On top of each shoulder of a two-armed robot sits a motor, and the arm's cables pass over it on their way out of the chest. This cover hides both. Datum: the motor's axis on the shoulder bracket's top face; x points outward.

- The bracket is 84 mm wide and ends in a round nose at x = 52. It is tapped M3 at x = -36, y = ±26.
- The motor, 44 mm across, stands 25 mm up with its circuit board.
- Up to eight leads arrive from the chest, whose cover ends at x = -55 beside the bracket's top face and leans away above it, to x = -74 at 60 mm up.
- Most leave in a 25 mm conduit, held by a rubber sleeve 29.5 mm across and 8 mm long. Its axis lies along x, 31 mm up.
- One 6 mm lead goes down at x = -26, at +y on one shoulder and at -y on the other.
- The same piece should serve both shoulders.
- Indoors, no load but a pull on the conduit. Two a year.

Two pieces a year of a rounded shell suit printing. It is PETG with 2.4 mm walls, printed on supports and painted.

The hood is about 58 mm high over the motor, which leaves about 30 mm above the board for the leads to bend. Toward the nose it falls to 53 mm and rounds off. There a 29 mm hole squeezes the conduit's sleeve by 0.5 mm. The wall alone, 2.4 mm thick, would hold about a third of the sleeve's 8 mm, and pulls on the conduit could work it out. So the hole has a collar inside, 2.4 mm thick and reaching back to x = 43. The sleeve is pushed in until it is flush with the hole's upper edge, at x = 51, and friction then holds it over its whole length. The end toward the chest is left open, so the leads need no hole on that side. Cut square at x = -54, it would leave a gap to the chest's cover that grows from 1 mm at the foot to 20 mm at the top, and shows the leads. So it follows the chest: from x = -54 at the foot to x = -59 at 30 mm up, and on to x = -73 at the top. It has this knee because the chest's cover bulges, and a straight slant would run into it by over 1 mm. The gap is now 1 to 4 mm all the way up, and the hood still goes straight down into its place.

Both flanks have a slot 8 mm wide and 18 mm high, open at the lower edge. The hood can so be lowered over the 6 mm lead after this is laid, and because both sides have one, the piece fits either shoulder.

Two wells take the M3 screws down to a 2.4 mm floor on the bracket, so their heads lie deep inside the shell.

The part in CadQuery (millimetres):

```python
"""Shoulder hood. Covers the yaw motor, and leads the arm's loom from the chest into its conduit.
z = 0 lies 98 mm below the bracket's top face, on which the hood stands."""

import math
import cadquery as cq

CLEARANCE = {2: 2.4, 2.5: 2.9, 3: 3.4, 4: 4.5, 5: 5.5, 6: 6.6, 8: 9}  # ISO 273 medium
SLEEVE_WALL = 2
WALL = 2.4  # printed covers

YAW_TOP = 98
HOOD_SCREWS = [(-36, -26), (-36, 26)]
HOOD = [(-75, 39, 158), (-54, 40, 158), (-20, 42, 158), (5, 41, 156), (54, 39, 151)]  # x, half width, top
HOOD_END = [(-53, 92), (-59, 128), (-80, 173), (-80, 92)]  # x, z of what is cut off the open end, so that it follows the chest's bulge
CONDUIT = 25
CONDUIT_Z = 129
HOOD_CABLE = (-26, 112)
HOOD_OUTLET = (HOOD[-1][0] + 1, 0, CONDUIT_Z)


def section(x, half, low, high, n):
    """The upper half of an outline across X; n = 2 is an ellipse, 6 nearly square."""
    rise = high - low
    turns = [k * math.pi / 400 for k in range(401)]
    fine = [cq.Vector(x, half * math.copysign(abs(math.cos(t)) ** (2 / n), math.cos(t)), low + rise * (math.sin(t) ** (2 / n) if 0 < k < 400 else 0)) for k, t in enumerate(turns)]
    run = [0]
    for a, b in zip(fine, fine[1:]):
        run.append(run[-1] + (b - a).Length)
    points = [fine[0]]
    for k in range(1, 12):
        s = run[-1] * k / 12
        i = max(j for j, r in enumerate(run) if r <= s)
        points.append(fine[i] + (fine[i + 1] - fine[i]) * ((s - run[i]) / (run[i + 1] - run[i])))
    points.append(fine[-1])
    ways = [cq.Vector(0, 0, way * rise).normalized() * (run[-1] / 12) for way in (1, -1)]
    return cq.Wire.assembleEdges([
        cq.Edge.makeSpline(points, tangents=ways, parameters=list(range(13)), scale=False),
        cq.Edge.makeLine(fine[-1], fine[0]),
    ])


def even(rows, count):
    """Rows at even steps, on curves that pass through the given ones and never overshoot them."""
    steps = [math.hypot(b[0] - a[0], max(abs(v - u) for u, v in zip(a[1:3], b[1:3]))) for a, b in zip(rows, rows[1:])]
    rates = [[(v - u) / h for u, v in zip(a, b)] for a, b, h in zip(rows, rows[1:], steps)]
    slopes = [rates[0], *([2 * p * q / (p + q) if p * q > 0 else 0 for p, q in zip(a, b)] for a, b in zip(rates, rates[1:])), rates[-1]]
    out = []
    for i in range(count):
        s, k = i * sum(steps) / (count - 1), 0
        while k < len(steps) - 1 and s > steps[k]:
            s, k = s - steps[k], k + 1
        t, h = s / steps[k], steps[k]
        out.append([(1 + 2 * t) * (1 - t) ** 2 * a + t * (1 - t) ** 2 * h * p + t * t * (3 - 2 * t) * b + t * t * (t - 1) * h * q
                    for a, b, p, q in zip(rows[k], rows[k + 1], slopes[k], slopes[k + 1])])
    return out


def hull(rows, wall=0, ends=(0, 0), count=26):
    """A smooth half body along X over a flat back, through rows (x, half width, height, fullness).
    Each end is rounded over that depth, cut square (0) or left open (None). With a wall, it is the room inside."""
    rows = [list(r) for r in rows]
    if wall:
        slope = lambda k, i: (rows[min(k + 1, len(rows) - 1)][i] - rows[max(k - 1, 0)][i]) / (rows[min(k + 1, len(rows) - 1)][0] - rows[max(k - 1, 0)][0])
        rows = [[r[0], *(r[i] - wall * math.hypot(1, slope(k, i)) for i in (1, 2)), r[3]] for k, r in enumerate(rows)]
    for way, depth in zip((1, -1), ends):
        (x, half, high, n), *rest = rows[::way]
        x += way * (-bool(wall) if depth is None else wall)
        tip = [[x + way * (depth - wall) * (1 - math.sqrt(1 - f * f)), half * f, high * (1 - (1 - f) ** 3), n] for f in (0.25, 0.4, 0.55, 0.7, 0.8, 0.9, 0.96, 1)] if depth else [[x, half, high, n]]
        rows = (tip + rest)[::way]
    return cq.Solid.makeLoft([section(x, half, -bool(wall), high, n) for x, half, high, n in even(rows, count)])


rows = [(x, half, top - YAW_TOP, 3.2) for x, half, top in HOOD]
reach = max(r[2] for r in rows) + 2
base = cq.Workplane("XY", origin=(0, 0, YAW_TOP))
outlet = cq.Workplane("YZ", origin=HOOD_OUTLET)

# the room inside, with a screw well at each place and the conduit's collar left standing
wells = base.pushPoints(HOOD_SCREWS).circle(4.8).extrude(reach)
collar = outlet.circle(CONDUIT / 2 + SLEEVE_WALL + WALL).extrude(-12)  # from x = 43: it holds the conduit's whole sleeve
room = (
    cq.Workplane(obj=hull(rows, WALL, (None, 26), 23))
    .translate((0, 0, YAW_TOP))
    .cut(wells)
    .cut(collar)
)

hood = cq.Workplane(obj=hull(rows, ends=(None, 26), count=23)).translate((0, 0, YAW_TOP)).cut(room)

# screw holes, and the way down to them for the heads
hood = hood.cut(base.pushPoints(HOOD_SCREWS).circle(CLEARANCE[3] / 2).extrude(WALL))
hood = hood.cut(base.workplane(offset=WALL).pushPoints(HOOD_SCREWS).circle(6.4 / 2).extrude(reach))

hood = hood.cut(outlet.circle(CONDUIT / 2 + SLEEVE_WALL).extrude(-24))

cable_slot = (
    cq.Workplane("XZ")
    .center(HOOD_CABLE[0], YAW_TOP)
    .slot2D(2 * (HOOD_CABLE[1] - YAW_TOP) + 8, 8, 90)  # the hood goes down over the 6 mm lead
    .extrude(50, both=True)
)
open_end = cq.Workplane("XZ").polyline(HOOD_END).close().extrude(50, both=True)

result = hood.cut(cable_slot).cut(open_end)
```
